When a robot's waist is swung too far, an arm under the steel deck must strike a bought polyurethane buffer, 40 mm in diameter and 50 mm long with an M10 × 14 stud; this part holds that buffer with its axis level, 30 mm below the deck and 180 mm from the waist's axis. A full-speed hit is put at 110 J over 20 mm of squeeze, so about 11 kN at its peak, square on the buffer. The machine has one at each end of the swing, 60 a year in all.

An 11 kN blow 30 mm below the deck bends the foot with 330 N m. A block 40 mm wide and 30 mm deep along the blow has a section modulus of 40 × 30² / 6 = 6,000 mm³, so it sees 55 MPa. Plain S235 is ample, and it welds directly to the deck.

I saw it from flat bar and tap it M10 right through. The 30 mm depth takes the whole 14 mm stud, and a through hole is simple to tap. The block is 55 mm tall: 30 mm from the deck to the buffer's axis and 25 mm beyond, so the 40 mm buffer seats fully on the face with 5 mm to spare at the free end. Its width matches the buffer. A bracket bent from sheet would need gussets to do the same.

The model, in build123d:

```python
"""Waist stop. The origin is where the buffer's axis meets the block's face.

The buffer stands toward +z. The foot, at y = -30, is welded to the deck's underside, so -y is up in the machine.
"""

from types import SimpleNamespace
from build123d import *

WAIST_STOP = SimpleNamespace(width=40, thick=30, height=55, rise=30, thread=10, radius=180)
BASE = (Align.CENTER, Align.CENTER, Align.MIN)
ORIGIN = [(0, 0)]


def block(x0, x1, y0, y1, z0, z1, mode=Mode.ADD):
    with Locations(((x0 + x1) / 2, (y0 + y1) / 2, (z0 + z1) / 2)):
        Box(abs(x1 - x0), abs(y1 - y0), abs(z1 - z0), mode=mode)


def bosses(d, points, z0, z1, on=Location(), mode=Mode.ADD):
    with Locations(*[on * Location((x, y, min(z0, z1))) for x, y in points]):
        Cylinder(d / 2, abs(z1 - z0), align=BASE, mode=mode)


def holes(d, points, z0, z1, on=Location()):
    bosses(d, points, z0, z1, on, Mode.SUBTRACT)


size = WAIST_STOP

with BuildPart() as piece:
    block(-size.width / 2, size.width / 2, -size.rise, size.height - size.rise, -size.thick, 0)
    holes(size.thread, ORIGIN, -size.thick, 0)

result = piece.part
```
